This plate stays on a painting robot's wrist and receives an exchangeable spray gun; 250 are needed a year. From the wrist axis and the adapter's face, the adapter has six M5 screws every 60 degrees from x and a 6 mm pin at 30 degrees, all on a 100 mm circle, and an 80 mm tubular spigot with a wall under 6 and a length under 3. G1/8 hose fittings enter from below at (7, 0), (-20, -9), (13, 18) and (13, -18), and M5 ones at (-4, 17), (-20, 9) and (24, 0); the gun's face seals lie over the same places, with up to 10 bar. Two 5 mm dowels at (-16, 22) and (0, -27) stand 12 proud to clock the gun. A ring with an M118 × 1.5 thread pulls the gun down with 1.3 kN; it reaches 11 below the joint face, its thread 7. The gun's earthing ball touches at (-38, 0), and reversals load the joint with 34 N m.

The thickness comes from two things. The ring reaches 11 mm below the joint, so 12 mm keeps it 1 mm off the adapter. The G1/8 threads need 8.5 mm, in holes 10 deep, which leaves a 2 mm floor with a smaller port through it to the sealing face.

I turn the plate from 6061-T6 bar, with the M118 × 1.5 thread on its rim. Over 7 mm of engagement, 1.3 kN shears the thread at about 1 MPa, so aluminium is enough and saves mass at the wrist. It also earths the gun, provided that the spot under the ball and the face on the adapter are masked when the plate is anodised.

The spigot enters a ring groove from 68 to 80 mm across and 3 deep, which leaves the middle at full thickness for the hose threads. The M5 wrist holes are tapped right through. The dowel holes are reamed to 4.98 for a press fit.

The part in OpenSCAD (millimetres):

```openscad
// Robot plate.

$fn = 96;
eps = 0.01;

FLAT = 180;

// Drill, thread diameter, thread depth
G_EIGHTH = [8.8, 9.728, 8.5];  // ISO 228 G1/8 as in ISO 1179-1; there is room for hexagons of 14, and of 17 on the two airs
PILOT_PORT = [4.2, 5, 7];  // M5, for fittings up to 12 across

// Fluid lines: x, y, the port through this plate, the drill and thread for the hose
LINES = [
    [7, 0, 4, G_EIGHTH],        // paint
    [-20, -9, 6, G_EIGHTH],     // dump
    [13, 18, 6.5, G_EIGHTH],    // atomizing
    [13, -18, 6.5, G_EIGHTH],   // fan
    [-4, 17, 4, PILOT_PORT],    // trigger
    [-20, 9, 4, PILOT_PORT],    // dump pilot
    [24, 0, 2.5, PILOT_PORT],   // regulator pilot
];
RING_THREAD = 118;
JOINT_Z = 12;

// The hollow wrist's adapter: M5 screws and a clocking pin
WRIST_PCD = 100;
WRIST_SCREWS = 6;
WRIST_PIN_D = 6;
WRIST_PIN_ANGLE = 30;

// H7, for that adapter's tubular spigot
REGISTER_D = 80;
REGISTER_W = 6;
REGISTER_DEPTH = 3;

BASE_DOWELS = [[-16, 22], [0, -27]];
BASE_DOWEL_D = 5;

robot_plate_outside = [
    [RING_THREAD - 2, 0],
    [RING_THREAD, 1],
    [RING_THREAD, JOINT_Z - 1],
    [RING_THREAD - 2, JOINT_Z],
];

// Half a turned section from [diameter, z] corners with rising z
module half_section(outside) {
    polygon([
        [0, outside[0][1]],
        for (c = outside) [c[0] / 2, c[1]],
        [0, outside[len(outside) - 1][1]],
    ]);
}

// A hole upwards from z = 0
module bore(d, depth, point = 118, tap_d = 0, tap_depth = 0, chamfer = 0) {
    tip = depth + (point < FLAT ? d / 2 / tan(point / 2) : 0);
    rotate_extrude()
        polygon([[0, -eps], [d / 2, -eps], [d / 2, depth], [0, tip]]);
    if (tap_d > 0)
        translate([0, 0, -eps])
            cylinder(h = tap_depth + eps, d = tap_d);
    if (chamfer > 0)
        translate([0, 0, -eps])
            cylinder(h = chamfer + 2 * eps, r1 = d / 2 + chamfer + eps, r2 = d / 2 - eps);
}

module ring_groove(bore, outside, depth) {
    translate([0, 0, -eps])
        linear_extrude(depth + eps)
            difference() {
                circle(d = outside, $fn = 360);
                circle(d = bore, $fn = 360);
            }
}

module robot_plate_holes() {
    for (n = LINES)
        translate([n[0], n[1], 0]) {
            inlet = n[3];
            bore(inlet[0], inlet[2] + 1.5, FLAT, tap_d = inlet[1], tap_depth = inlet[2]);
            bore(n[2], JOINT_Z + 1);
        }

    for (i = [0 : WRIST_SCREWS - 1])
        rotate([0, 0, i * 360 / WRIST_SCREWS])
            translate([WRIST_PCD / 2, 0, 0])
                bore(4.2, JOINT_Z + 3.5, tap_d = 5, tap_depth = JOINT_Z + 2);

    rotate([0, 0, WRIST_PIN_ANGLE])
        translate([WRIST_PCD / 2, 0, 0])
            bore(WRIST_PIN_D, 8, chamfer = 0.4);

    for (p = BASE_DOWELS)
        translate([p[0], p[1], 0])
            bore(BASE_DOWEL_D - 0.02, JOINT_Z + 2);
}

difference() {
    rotate_extrude($fn = 360)
        half_section(robot_plate_outside);
    ring_groove(REGISTER_D - 2 * REGISTER_W, REGISTER_D, REGISTER_DEPTH);
    robot_plate_holes();
}
```
